A cast bracket behind the robot carries its cables upward inside. Two openings in its back let the fitter reach them, and both need one removable cover.

The back is vertical and 90 mm wide, and widens to about 120 mm toward its foot. At its top it meets a slope that rises forward at 30° to the horizontal. Take the line where the two faces would meet as datum; the casting is rounded there, and lies about 3 mm inside that corner. Both faces are machined, and end about 7 mm short of the datum at mid-width and 9.5 mm short of it at the sides.

- Openings: 56 mm wide from 24 to 134 mm below the datum, and 58 mm wide from 182 to 232 mm below it.
- M4 threads, all 38 mm either side of the middle: 36 and 228 mm below the datum, and 44 mm up the slope.
- The back ends 253 mm below the datum.

It carries no load beyond a knock, and must be earthed through the bracket. 600 a year.

A single strip of 1.52 mm 5052-H32 covers both openings and follows the bracket over its corner. This alloy takes the bend easily.

The strip is 87 mm wide, so along the bracket's narrow part 1.5 mm of the casting shows on each side, and small errors in its width don't. It starts 238 mm below the corner, 6 mm under the lower opening, and ends 60 mm up the slope, beyond the last pair of screws.

The bend turns through 60° with an inside radius of 6 mm. That puts the sheet about 0.9 mm inside the sharp corner, where the casting lies 3 mm inside it. The bend begins 6 × tan 30° = 3.5 mm from the corner, and at mid-width the machined faces run on to 7 mm from it. So the lid rests on the two machined faces and not on the rough curve between them. A rounder bend of 16 mm would begin 9.2 mm from the corner, foul the faces' edges by about 0.2 mm and keep the lid from lying flat.

Six 4.5 mm holes take the M4 screws. The outside is painted, and the seat stays bare so that the bracket earths it.

CAD program (CadQuery, mm):

```python
"""Bracket lid, drawn where it stands on the robot: x runs forward and z up, and the brief's datum is the line x = -256, z = 404."""

import math
import cadquery as cq

CLEAR = {3: 3.4, 4: 4.5, 5: 5.5, 6: 6.6, 8: 9, 10: 11}
SHEET = 1.52


def cos(degrees):
    return math.cos(math.radians(degrees))


def sin(degrees):
    return math.sin(math.radians(degrees))


def tan(degrees):
    return math.tan(math.radians(degrees))


BRACKET_BACK = -256
BRACKET_SLOPE = 30
BACK_KNEE_Z = 404
BACK_FACE = cq.Plane((BRACKET_BACK, 0, 0), (0, -1, 0), (-1, 0, 0))
SLOPE_FACE = cq.Plane((BRACKET_BACK, 0, BACK_KNEE_Z), (0, -1, 0), (-sin(BRACKET_SLOPE), 0, cos(BRACKET_SLOPE)))  # its y runs up the slope
LID_FOOT_Z, LID_REACH, LID_WIDTH, LID_BEND = 166, 60, 87, 6  # the bend is tight enough to clear the edges of the machined faces
LID_BACK_BOLTS, LID_SLOPE_BOLTS = [(y, z) for z in (176, 368) for y in (-38, 38)], [(-38, 44), (38, 44)]

end = SLOPE_FACE.toWorldCoords((0, LID_REACH, 0))
outer_end = SLOPE_FACE.toWorldCoords((0, LID_REACH, SHEET))
outer_back = BRACKET_BACK - SHEET
outer_knee_z = BACK_KNEE_Z + SHEET * tan((90 - BRACKET_SLOPE) / 2)

lid = (
    cq.Workplane("XZ")
    .polyline([
        (BRACKET_BACK, LID_FOOT_Z),
        (BRACKET_BACK, BACK_KNEE_Z),
        (end.x, end.z),
        (outer_end.x, outer_end.z),
        (outer_back, outer_knee_z),
        (outer_back, LID_FOOT_Z),
    ])
    .close()
    .extrude(LID_WIDTH / 2, both=True)
)

# The bend, inside and outside
lid = lid.edges(cq.selectors.NearestToPointSelector((BRACKET_BACK, 0, BACK_KNEE_Z))).fillet(LID_BEND)
lid = lid.edges(cq.selectors.NearestToPointSelector((outer_back, 0, outer_knee_z))).fillet(LID_BEND + SHEET)

# Clearance holes for the M4 bolts
for face, bolts in ((BACK_FACE, LID_BACK_BOLTS), (SLOPE_FACE, LID_SLOPE_BOLTS)):
    lid = lid.cut(cq.Workplane(face).pushPoints(bolts).circle(CLEAR[4] / 2).extrude(SHEET))

result = lid
```
